This is the housing of a plug-in infrared sensor that sits on a drone's crown and looks to four sides. The owner pulls it off by hand.

Heights are from the crown; positions are from the sensor's axis, x to the drone's right and y to its tail.

- Well in the crown: 6.2 mm deep, tapering from 13.5 to 13.0 mm in diameter, with a 2.4 mm keyway toward the nose, out to 8.1 mm from the axis.
- Circuit board: 21.2 mm in diameter, 1.0 mm thick, its lower face at 9 mm. Three 1.6 mm holes lie at (6.3, 6.3), (-6.3, 6.3) and (6.3, -6.3) mm.
- Four emitters at the edge of the lower face, toward nose, tail and sides. Their beams leave within 1.5 mm of that face.
- Receivers on the upper face, under an infrared-clear cap 21.7 mm across that stands on the board.
- An 8 x 2 mm pin header runs down into the well. Its socket, 8.4 x 2.4 mm, stands in the middle of the well and ends 2 mm below the crown.

No emitter light may reach the receivers inside, and they must not see the airframe. We make 100,000 a year with tools that have no slides.

Light decides the shape. I mould a dish in ABS, 24 mm across, whose wall surrounds the board with a gap of 0.3 mm. The ABS is coloured with carbon black, because many black dyes let infrared through. So does bare glass-epoxy: the board needs a copper plane between emitters and receivers. Black neutral-cure silicone fills the gap at assembly and covers the board round the receivers. Board, wall and seal together then keep emitter light from the receivers. Its rim stands 11.8 mm above the crown, 1.8 mm over the board's upper face, and hides the airframe from the receivers.

Each emitter shines through an open port 1.7 mm high. A hole through the side would normally need a slide. Instead a flute runs up the outside to each port, and the wall steps in behind it. The two mould halves then meet in the opening.

Three posts with 1.5 mm tips carry the board, and with the header downward their uneven pattern admits it one way only. Webs tie them to the wall.

Below, a twelve-sided spigot measures 13.2 mm over its corners, so these grip near the 13.0 mm floor of the well. Slits 1 mm wide divide it into four springy fingers; I estimate about 12 N to pull it off. A 2 mm key sets the direction, and a slot in the floor passes the header.

CAD program (build123d, mm):

```python
"""Obstacle base. A dish with a keyed spigot, slit into four fingers that hold in the crown with about 12 N. Three posts carry the board.
Its black wall parts the emitters from the cap, and its rim hides the airframe from the receivers.
It is drawn upside down: the crown is at z = 18 and z grows down into the drone, so a height above the crown is 18 - z"""

import math
from build123d import *

TOP = 18
WALL = 1.2
THIN = 1.0
DRAFT = 1.0
FINE_DRAFT = 0.6
SMALL = dict(d=1.4, length=5, head=2.7, high=1.16, pilot=1.1, clear=1.6, well=3.3, boss=3.3)
LEAD_IN = 0.3
CRUSH = 0.2
SLIT = 1.0
BOARD_T = 1.0
SENSOR_D = 24
SENSOR_SEAM = 6.2
SENSOR_SPIGOT = 13
SENSOR_SUNK = 6
SENSOR_KEY = (2, 7.9)
SENSOR_BORE = 21.8
FLUTE_HALF = 2.3
FLUTE_FLOOR = 10.45
FLUTE_OPENING = (8.8, 10.5)
SENSOR_BOARD_D, SENSOR_BOARD_Z, SENSOR_POSTS = 21.2, 9, [(6.3, 6.3), (-6.3, 6.3), (6.3, -6.3)]
ADD = Mode.ADD
CUT = Mode.SUBTRACT
LOW = (Align.CENTER, Align.CENTER, Align.MIN)


def lean(height, draft=DRAFT):
    return abs(height) * math.tan(math.radians(draft))


def corners(points):
    """Each corner with the directions in which the outline comes and goes."""
    spots = [Vector(p[0], p[1]) for p in points]
    return [(p, (p - spots[k - 1]).normalized(), (spots[(k + 1) % len(spots)] - p).normalized()) for k, p in enumerate(spots)]


def inset(points, by):
    """An anticlockwise outline drawn in, by one distance or by one for each corner."""
    out = []
    for k, (p, a, b) in enumerate(corners(points)):
        d, r = by[k] if isinstance(by, list) else by, points[k][2]
        q = p + Vector(-a.Y - b.Y, a.X + b.X) * (d / (1 + a.dot(b)))
        out.append((q.X, q.Y, r and max(r - d if a.cross(b).Z > 0 else r + d, 0.25)))
    return out


def outline(points):
    """A face through corners (x, y, radius)."""
    turns = []
    for (p, a, b), (_, _, r, *_) in zip(corners(points), points):
        half = math.radians(a.get_angle(b)) / 2
        turns.append((p - a * r * math.tan(half), p + (b - a).normalized() * r * (1 / math.cos(half) - 1), p + b * r * math.tan(half)) if r else (p,))
    edges = []
    for turn, following in zip(turns, turns[1:] + turns[:1]):
        if len(turn) > 1:
            edges.append(Edge.make_three_point_arc(*turn))
        edges.append(Edge.make_line(turn[-1], following[0]))
    return Face(Wire(edges))


def polygon(points, at=Location()):
    return lambda d=0: outline(inset(points, d)).moved(at)


def oblong(x0, x1, y0, y1, r=0, at=Location()):
    (x0, x1), (y0, y1) = sorted((x0, x1)), sorted((y0, y1))
    return polygon([(x0, y0, r), (x1, y0, r), (x1, y1, r), (x0, y1, r)], at)


def patch(x, y, wide, long, r=0):
    return oblong(x - wide / 2, x + wide / 2, y - long / 2, y + long / 2, r)


def crush_plan(x, y, hole, sides):
    """A polygon whose corners crush in a round hole."""
    r = (hole + CRUSH) / 2
    return polygon([(x + r * math.cos(k * math.tau / sides), y + r * math.sin(k * math.tau / sides), 0) for k in range(sides)])


def level(face, z):
    return face.moved(Location((0, 0, z)))


def stack(plan, levels, mode=ADD):
    """A ruled loft of one plan through levels (z, drawn in by)."""
    loft([level(plan(d), z) for z, d in levels], ruled=True, mode=mode)


def pad(plan, z0, z1, draft=DRAFT, mode=ADD):
    """A plan extruded from z0 to z1, narrowing by the draft."""
    stack(plan, [(z0, 0), (z1, lean(z1 - z0) * draft / DRAFT)], mode)


def pins(spots, d, z0, z1, draft=FINE_DRAFT, mode=ADD):
    """Round bosses or holes, d across at z0, narrowing toward z1."""
    radii = (d / 2, d / 2 - lean(z1 - z0) * draft / DRAFT)[::1 if z1 > z0 else -1]
    with Locations(*((x, y, min(z0, z1)) for x, y in spots)):
        if draft:
            Cone(*radii, abs(z1 - z0), align=LOW, mode=mode)
        else:
            Cylinder(d / 2, abs(z1 - z0), align=LOW, mode=mode)


def turned(profile, mode=ADD, at=(0, 0)):
    """A profile (radius, z) revolved about an upright axis."""
    revolve(Face(Wire.make_polygon([(at[0] + r, at[1], z) for r, z in profile])), Axis((*at, 0), (0, 0, 1)), mode=mode)


def sensor_key(play):
    """The key on the obstacle head's spigot; it points to the nose."""
    return oblong(-SENSOR_KEY[0] / 2 - play, SENSOR_KEY[0] / 2 + play, -SENSOR_KEY[1] - play, 0.7 - SENSOR_SPIGOT / 2)


def emitter_ports():
    """Four flutes up the outside of the dish. Each breaks through its wall in front of an emitter, under a bevelled lintel"""
    lintel, sill, edge = *FLUTE_OPENING, SENSOR_BOARD_D / 2
    profile = [(edge, lintel), (edge + 0.6, lintel), (edge + 2.4, lintel - 1.3), (edge + 2.4, TOP), (FLUTE_FLOOR - lean(TOP - sill), TOP), (FLUTE_FLOOR, sill)]
    with BuildPart() as ports:
        for k in range(4):
            loft([Face(Wire.make_polygon([(side * (FLUTE_HALF + (z - lintel) * lean(1)), y, z) for y, z in profile])).moved(Rot(0, 0, 90 * k)) for side in (1, -1)], ruled=True)
    return ports.part


r, bore, end, inner = SENSOR_D / 2, SENSOR_SPIGOT / 2 - 1.2, TOP + SENSOR_SUNK, SENSOR_BORE / 2
with BuildPart() as base:
    stack(crush_plan(0, 0, SENSOR_SPIGOT, 12), [(TOP, -0.07), (end - LEAD_IN, 0), (end, LEAD_IN)])
    stack(sensor_key(0), [(TOP, 0), (end - LEAD_IN, 0.07), (end, LEAD_IN)])
    pins([(0, 0)], 2 * bore, TOP, end, -FINE_DRAFT, CUT)
    for angle in (45, -45):
        pad(oblong(-r, r, -SLIT / 2, SLIT / 2, at=Rot(0, 0, angle)), TOP, end, -DRAFT, CUT)
    turned([(inner + LEAD_IN, SENSOR_SEAM), (r, SENSOR_SEAM), (r - 0.1, TOP - 1.5), (r - 1.6, TOP), (0, TOP), (0, TOP - THIN), (inner - 1.1, TOP - THIN), (inner - 0.1, TOP - 2), (inner, SENSOR_SEAM + LEAD_IN)])
    # The wall steps in behind each flute, up to the port's sill
    for k in range(4):
        pad(oblong(-FLUTE_HALF - WALL, FLUTE_HALF + WALL, FLUTE_FLOOR - WALL, inner - 0.2, at=Rot(0, 0, 90 * k)), FLUTE_OPENING[1], TOP - THIN, -DRAFT)
    add(emitter_ports(), mode=CUT)
    pins(SENSOR_POSTS, 2.6, SENSOR_BOARD_Z, TOP - 0.9, -FINE_DRAFT)
    # A web ties each post to the wall
    for x, y in SENSOR_POSTS:
        pad(oblong(math.hypot(x, y), inner + 0.2, -WALL / 2, WALL / 2, at=Rot(0, 0, math.degrees(math.atan2(y, x)))), SENSOR_BOARD_Z, TOP - THIN, -FINE_DRAFT)
    pins(SENSOR_POSTS, SMALL["clear"] - 0.1, SENSOR_BOARD_Z, SENSOR_BOARD_Z - BOARD_T - LEAD_IN, 3)
    pad(patch(0, 0, 8.2, 2.2), TOP - THIN - 0.1, TOP, 0, CUT)

result = base.part
```
